This housing encloses the point where a robot's harness splits into three. The harness rises along the z axis from a pad at z = 0.

1. A flat steel lid, 5 mm thick, closes it at the plane y = -30. The lid's M4 holes are at (x, z) = (-102, 138), (-46, 138), (32, 100), (-54, 54), (-102, 26).
2. The harness enters from below on the axis through a rubber boot that plugs a 32 mm hole. The boot's shoulder, 38 mm across, meets the housing's floor from below at z = 74.5, and a clamp fills the space under it.
3. Out toward -x, at y = -6: an M32 x 1.5 conduit gland at z = 61 and an M25 x 1.5 gland at z = 106. Out upward: an M25 x 1.5 gland at x = -6, y = -6.
4. A motor's terminal screw reaches to y = 24.8; a cast tower begins at x = 42.
5. IP54, welding spatter. 3,000 a year.

An open shell with a flat rim, needed 3,000 times a year, suits die casting in A380: the die opens along y and no slides are needed. The sides have 1.5° of draft.

The shell is 54 mm deep and ends at y = 24, just clear of the motor's screw. Its floor is stepped. Over the clamp it stays at z = 73, with a spot face at z = 74.5 for the boot's shoulder, and behind the clamp it drops to z = 32, which gives the wall its height for two glands, one above the other.

The side walls are 4.5 mm because they carry the gland threads. Each gland gets a spot face, since a drafted wall isn't square to it, and about 3.6 mm of thread is left. The closed face carries nothing and is 3 mm.

Five ears, 8 mm thick, stand outside the rim with M4 threads right through. The screws therefore never enter the sealed room. Glands and boot hole are machined after casting.

The model, in build123d:

```python
"""Harness box. Here the pad lies at z = 240, so every height is 240 more than in the brief."""

import math
from collections import namedtuple
from functools import cache
from itertools import groupby
from build123d import *

Facing = namedtuple("Facing", "name way floor top corners")
Pocket = namedtuple("Pocket", "name way floor top corners")
Bore = namedtuple("Bore", "name way floor top d at lead", defaults=((0, 0), 0))
Slot = namedtuple("Slot", "name way floor top d ends")
Spigot = namedtuple("Spigot", "name way floor top d outer")
Holes = namedtuple("Holes", "name way level points d depth kind", defaults=("through",))  # kind: through, tapped, tapped through, spotface, reamed, bored, blind
DRAFT = 2
LEAD = 0.5
PITCH = {3: 0.5, 4: 0.7, 5: 0.8, 6: 1, 8: 1.25, 10: 1.5, 16: 2}
SPOUT_THREAD = 32
CLAMP_H = 40
LEAD_GLAND = 25
LEAD_GLAND_SEAT = 36
RISER_T = 5
RISER_Z = 299
RISER_OFF = 10
BOOT_PLUG = 32
RISER_Y = -CLAMP_H / 2 - RISER_OFF - RISER_T
HARNESS_BACK, HARNESS_FRONT, HARNESS_LOW, HARNESS_FLOOR, HARNESS_TOP = -122, 26, 272, RISER_Z + 14, 372
HARNESS_SEAM, HARNESS_SIDE, HARNESS_WALL, HARNESS_DRAFT, HARNESS_EAR, GLAND_Y, GLAND_SUNK = RISER_Y + RISER_T, 24, 4.5, 1.5, 8, -6, 1.5
HARNESS_BOX = [(HARNESS_FRONT, HARNESS_FLOOR, 7), (HARNESS_FRONT, HARNESS_TOP, 10), (HARNESS_BACK, HARNESS_TOP, 8), (HARNESS_BACK, HARNESS_LOW, 8), (-84, HARNESS_LOW, 12), (-44, HARNESS_FLOOR, 12)]
HARNESS_BOX_HOLES = Holes("lid threads", "-Y", HARNESS_SEAM, [(-102, HARNESS_TOP + 6), (-46, HARNESS_TOP + 6), (HARNESS_FRONT + 6, 340), (-54, 294), (-102, HARNESS_LOW - 6)], 4, HARNESS_EAR, "tapped through")
BOX_GLANDS = [Holes("gland thread M32x1.5", "-X", HARNESS_BACK + GLAND_SUNK, [(GLAND_Y, 301)], SPOUT_THREAD, HARNESS_WALL, "tapped through"),
              Holes("gland thread M25x1.5", "-X", HARNESS_BACK + GLAND_SUNK, [(GLAND_Y, 346)], LEAD_GLAND, HARNESS_WALL, "tapped through"),
              Holes("gland thread M25x1.5", "+Z", HARNESS_TOP - GLAND_SUNK, [(-6, GLAND_Y)], LEAD_GLAND, HARNESS_WALL, "tapped through")]
COVER_WALL = 3
WAYS = {"+X": Vector(1, 0, 0), "-X": Vector(-1, 0, 0), "+Y": Vector(0, 1, 0), "-Y": Vector(0, -1, 0), "+Z": Vector(0, 0, 1), "-Z": Vector(0, 0, -1)}
CUT = Mode.SUBTRACT


def point(way, level, at=(0, 0)):
    return Vector(*{"X": (level, at[0], at[1]), "Y": (at[0], level, at[1]), "Z": (at[0], at[1], level)}[way[-1]])


def across(axis, level):
    return Plane({"X": Plane.YZ, "Y": Plane.XZ, "Z": Plane.XY}[axis[-1]].location).offset(-level if axis[-1] == "Y" else level)


def seat(way, level, at=(0, 0), turn=0):
    """The place of a round piece whose +z looks that way."""
    return Plane(point(way, level, at), WAYS["+Y" if way[-1] == "X" else "+X"], WAYS[way]).location * Rot(0, 0, turn)


def circles(corners):
    """The circles that round the corners (u, v, radius) of an anticlockwise polygon; a hollow corner's radius is negative."""
    out = []
    for a, b, c in zip([corners[-1], *corners], corners, [*corners[1:], corners[0]]):
        come, go = (Vector(*b[:2]) - Vector(*a[:2])).normalized(), (Vector(*c[:2]) - Vector(*b[:2])).normalized()
        r = math.copysign(b[2] if len(b) > 2 else 0, come.cross(go).Z)
        middle = Vector(*b[:2]) + Vector(-come.Y - go.Y, come.X + go.X) * (r / (1 + come.dot(go)))
        out.append((middle.X, middle.Y, r))
    return out


def tangents(wheels):
    """The straight runs of a string laid anticlockwise round circles (u, v, radius): start, end and heading of each."""
    runs = []
    for (u, v, r), (p, q, s) in zip(wheels, [*wheels[1:], wheels[0]]):
        t = math.atan2(q - v, p - u) - math.asin((s - r) / math.hypot(p - u, q - v))
        runs.append((Vector(u + r * math.sin(t), v - r * math.cos(t)), Vector(p + s * math.sin(t), q - s * math.cos(t)), Vector(math.cos(t), math.sin(t))))
    return runs


def grown(wheels, by):
    return [(u, v, r + by) for u, v, r in wheels]


def wrap(wheels):
    """The face inside that string."""
    runs, edges = tangents(wheels), []
    for (a, b, heading), (c, *_) in zip(runs, [*runs[1:], runs[0]]):
        edges += [Edge.make_line(a, b)] + ([Edge.make_tangent_arc(b, heading, c)] if (c - b).length > 1e-6 else [])
    return Face(Wire(edges))


def shape(corners):
    return wrap(circles(corners))


def prism(axis, face, start, end, mode=Mode.ADD):
    extrude(across(axis, start) * face, amount=end - start, dir=WAYS["+" + axis[-1]], mode=mode)


def rods(axis, points, d, start, end, mode=Mode.ADD):
    with BuildSketch() as discs:
        with Locations(*points):
            Circle(d / 2)
    prism(axis, discs.sketch, start, end, mode)


def disc(d, start, end, mode=Mode.ADD):
    rods("Z", [(0, 0)], d, start, end, mode)


def turned(profile, place=Location(), mode=Mode.ADD):
    """Revolves corners (diameter, z, and a radius if rounded) about the z axis of a place."""
    revolve(place * (Plane.XZ * shape([(d / 2, *rest) for d, *rest in profile])), Axis.Z.located(place), mode=mode)


def slab(axis, wheels, parting, ends, edges=(0, 0), mode=Mode.ADD, draft=DRAFT):
    """An outline drawn from its parting to one or two ends, with draft and rounded edges."""
    with BuildPart() as block:
        for end in ends:
            loft([across(axis, parting) * wrap(wheels), across(axis, end) * wrap(grown(wheels, -abs(end - parting) * math.tan(math.radians(draft))))], ruled=True)
        for end, r in zip(ends, edges):
            if r:
                fillet([e for e in block.edges() if all(abs((e @ t).dot(WAYS["+" + axis]) - end) < 1e-4 for t in (0, 0.5, 1))], r)
    add(block.part, mode=mode)


def pitch_of(holes):
    return {"grease": 1, "gland": 1.5}.get(holes.name.split()[0]) or PITCH[holes.d]


def core_of(holes):
    """The drill that goes before the tap or reamer."""
    return holes.d - 0.2 if holes.kind == "reamed" else math.ceil(10 * (holes.d - pitch_of(holes)) - 0.1) / 10


def drill_point(d):
    """Carbide drills have a 140 degree point; those over 25 mm are flat."""
    return d / 2 * math.tan(math.radians(20)) * (d <= 25)


def drilled_depth(holes):
    return holes.depth + {"tapped": 2 * pitch_of(holes) if holes.kind == "tapped" else 0, "reamed": 1}.get(holes.kind, 0)


def swept_by(cut):
    """The solids that one machining feature takes away."""
    with BuildPart() as tool:
        if isinstance(cut, (Facing, Pocket)):
            prism(cut.way, shape(cut.corners), cut.floor, cut.top)
        elif isinstance(cut, Slot):
            prism(cut.way, wrap([(*at, cut.d / 2) for at in cut.ends]), cut.floor, cut.top)
        elif isinstance(cut, Bore):
            deep = abs(cut.top - cut.floor)
            mouth = [(cut.d, deep - cut.lead), (cut.d + 2 * cut.lead, deep)] if cut.lead else [(cut.d, deep)]
            turned([(0, 0), (cut.d, 0), *mouth, (0, deep)], seat(cut.way, cut.floor, cut.at))
        elif isinstance(cut, Spigot):
            high = abs(cut.top - cut.floor)
            turned([(cut.d, 0), (cut.outer, 0), (cut.outer, high), (cut.d - 2 * LEAD, high), (cut.d, high - LEAD)], seat(cut.way, cut.floor))
        elif cut.kind in ("tapped", "reamed"):
            core, deep = core_of(cut), drilled_depth(cut)
            turned([(0, -deep - drill_point(core)), (core, -deep), (core, -cut.depth), (cut.d, -cut.depth), (cut.d, 0), (0, 0)])
        elif cut.kind == "blind":
            turned([(0, -cut.depth - cut.d / 2 / math.tan(math.radians(59))), (cut.d, -cut.depth), (cut.d, 0), (0, 0)])  # a twist drill's point
        else:
            disc(cut.d, -cut.depth, 0)
    return [place * tool.part for place in places(cut)] if isinstance(cut, Holes) else [tool.part]


def machine(*cuts, place=Location()):
    """Takes the machined faces, seats and holes out of the part, one side at a time."""
    for _, side in groupby(cuts, lambda cut: cut.way):
        add([place * tool for cut in side for tool in swept_by(cut)], mode=CUT)


def places(holes, lift=0):
    """The places of the screws in a set of holes, their heads lifted by what they clamp."""
    return [seat(holes.way, holes.level, at) * Pos(0, 0, lift) for at in holes.points]


def spot_face(holes, d):
    return Holes("spot face", holes.way, holes.level + GLAND_SUNK * sum(WAYS[holes.way]), holes.points, d, GLAND_SUNK, "spotface")


BOOT_HOLE = Holes("boot hole", "-Z", HARNESS_FLOOR + GLAND_SUNK, [(0, 0)], BOOT_PLUG, HARNESS_WALL)
HARNESS_BOX_CUTS = [HARNESS_BOX_HOLES, *(cut for holes, d in zip((*BOX_GLANDS, BOOT_HOLE), (42, LEAD_GLAND_SEAT, LEAD_GLAND_SEAT, 40)) for cut in (spot_face(holes, d), holes))]


@cache
def harness_box_casting():
    outline = circles(HARNESS_BOX)
    with BuildPart() as box:
        slab("Y", outline, HARNESS_SEAM, [HARNESS_SIDE], [5], draft=HARNESS_DRAFT)
        for at in HARNESS_BOX_HOLES.points:
            root = wrap(grown(outline, -HARNESS_WALL / 2)).outer_wire().closest_points(Vector(*at))[0]
            slab("Y", [(*at, 6), (root.X, root.Y, 8)], HARNESS_SEAM, [HARNESS_SEAM + HARNESS_EAR], [1.5], draft=3)
            fillet([edge for edge in box.edges(Select.NEW) if edge.center().Y > HARNESS_SEAM + 0.1], 0.8)
        slab("Y", grown(circles([(x, z, r + 2) for x, z, r in HARNESS_BOX]), -HARNESS_WALL), HARNESS_SEAM, [HARNESS_SIDE - COVER_WALL], [2], CUT, HARNESS_DRAFT)
    return box.part


with BuildPart() as box:
    add(harness_box_casting())
    machine(*HARNESS_BOX_CUTS)

result = box.part
```
